- Hinge pin for the middle joint of a robot thumb; 65° of bend, many times an hour.
- Datum: the thumb's middle plane.
- The moving segment is cast aluminium, 14 mm wide, and holds the pin fast.
- On each side is an ear, from 7.2 to 9.6 mm. Its lined bush, 3 mm bore, lies from 7.2 to 8.5 mm.
- A low-head M2 screw, 3 mm long, goes into each end of the pin. The head must keep the bush in without clamping it.
- Load: up to 430 N square to the pin, shared by the ears.
- Indoors, and the ends can be seen.
- Yearly number: 1,000.

The pin runs in only 1.3 mm of bush on each side, so its surface matters more than its strength. I take 420 bar, bought quenched and tempered, turn and tap it, and grind it to 3 mm. Each bush then bears 215 / (3 x 1.3) = 55 MPa.

It is a plain cylinder, so it can be pressed right through the segment from one side. At 17.2 mm long it ends 0.1 mm beyond each bush. The screw heads seat on the pin's ends and can't pinch the bushes, yet they stop them from creeping out.

The threads are 3.7 mm deep, a little more than the screws. They hollow the pin where it leaves the segment. The overhang there is 0.85 mm, and the bending stress is about 85 MPa. Edges of 0.15 mm lead it into the hole.

The model, in CadQuery:

```python
"""Middle pivot pin."""

import cadquery as cq

# a pin pressed right through; the screws in its ends only keep the bushes
d, half, thread, screw = 3.0, 8.6, 2, 3
PITCH = 0.4
PIN_EDGE = 0.15

depth = screw + 0.7
drill = thread - PITCH
drill_depth = depth + 2 * PITCH
r, pilot = thread / 2, drill / 2

pin = cq.Workplane("XY").circle(d / 2).extrude(half, both=True).faces("|Z").edges().chamfer(PIN_EDGE)

# the tapped hole with its pilot and the drill's point
hole = (
    cq.Workplane("XZ")
    .polyline(
        [
            (0, half),
            (r, half),
            (r, half - depth),
            (pilot, half - depth),
            (pilot, half - drill_depth),
            (0, half - drill_depth - 0.6 * pilot),
        ]
    )
    .close()
    .revolve(360, (0, 0), (0, 1))
)

result = pin.cut(hole).cut(hole.mirror("XY"))
```
